A removable housing surrounds the back of a medical cart's column. The gap between them must be closed against spills.

- The housing's top slopes up 8° to the rear. Measure in that plane, with y rearward from a line 26 mm ahead of the column's axis.
- The column's sides lie at x = ±128 mm. Its rear face is at y = 155.3 mm in the plane, and 0.14 mm further back per mm above it. Corner radius: 8 mm.
- Only the corner posts, beyond 88 mm from each face's middle, reach those faces. Air slots between them may stay open. What runs down the column leaves by six 20 mm drains in the base plate, round the column's foot.
- The housing's opening has its sides at x = ±133 mm and its rear edge at y = 175 mm. It is open to the front.
- The housing's top is flat from y = 6 mm rearward and out to x = ±250 mm.
- The seal comes in from behind once the column stands, and leaves with the housing.
- Wiped with disinfectant. 20 a year.

The gap is 5 mm at the sides but nearly 20 mm behind, so a push-on edge profile of one size won't fit. A flat U does, and its open front lets it slide in round a standing column.

I laser-cut it from 6 mm EPDM, which needs no tool for 20 pieces. The band is 36 mm wide. That leaves about 31 mm on the housing at the sides and 17 mm behind for glue.

The inner sides are cut 0.3 mm inside the column's faces, so they press on the posts. At the rear the edge is square to a sloping sheet, so only its upper 2 mm touches. The inner corners repeat the column's 8 mm radius. The legs start at y = 14 mm, safely on the flat. Ahead of them the 5 mm gap stays open on each side, where the housing rounds down to the front. There the gasket misses the brief: a spill that gets in falls beside the column's foot, where the drains are, but the power supplies stand on the same plate. The legs must run on forward, bent over the round and glued to the housing right down its front, with their inner sides cut to fit the column's collar, which stands 2 mm proud of the posts lower down.

CAD program (FreeCAD, mm):

```python
"""Column gasket. Shuts the rear housing against the column, and turns spills aside. What runs down the column itself leaves by the base plate's drains.

x and y are the brief's; the housing's sloping top, on which the gasket lies, is the plane z = 185."""

import math
import FreeCAD as App
import Part
from FreeCAD import Vector

DECK_SLOPE = 8
HUMP_H = 185
COLUMN = 256


def outline(points, z):
    """A face at height z from corners (x, y, radius)."""
    runs = []
    for k, (x, y, radius) in enumerate(points):
        here = Vector(x, y, z)
        back, on = ((Vector(*points[(k + s) % len(points)][:2], z) - here).normalize() for s in (-1, 1))
        half = back.getAngle(on) / 2
        leg, middle = radius / math.tan(half), (back + on).normalize() * (radius / math.sin(half) - radius)
        runs.append((here + back * leg, here + middle, here + on * leg))
    edges = []
    for run, following in zip(runs, runs[1:] + runs[:1]):
        edges.append(Part.Arc(*run).toShape())
        edges.append(Part.LineSegment(run[2], following[0]).toShape())
    return Part.Face(Part.Wire(edges))


def both(half):
    """The corners of a shape that is symmetric about x = 0, from those of its right half."""
    return half + [(-p[0], *p[1:]) for p in half[::-1] if p[0]]


SLOPE_COS, SLOPE_SIN = math.cos(math.radians(DECK_SLOPE)), math.sin(math.radians(DECK_SLOPE))
GASKET_T = 6
GASKET_FRONT = 14
GASKET_W = 36
GASKET_SQUEEZE = 0.3

side = COLUMN / 2 - GASKET_SQUEEZE
rear = (side + (HUMP_H + GASKET_T) * SLOPE_SIN) / SLOPE_COS
profile = outline(both([(side, rear, 8), (side, GASKET_FRONT, 2), (side + GASKET_W, GASKET_FRONT, 8), (side + GASKET_W, rear + GASKET_W, 30)]), HUMP_H)
gasket = profile.extrude(Vector(0, 0, GASKET_T))

result = gasket
Part.show(result)
```
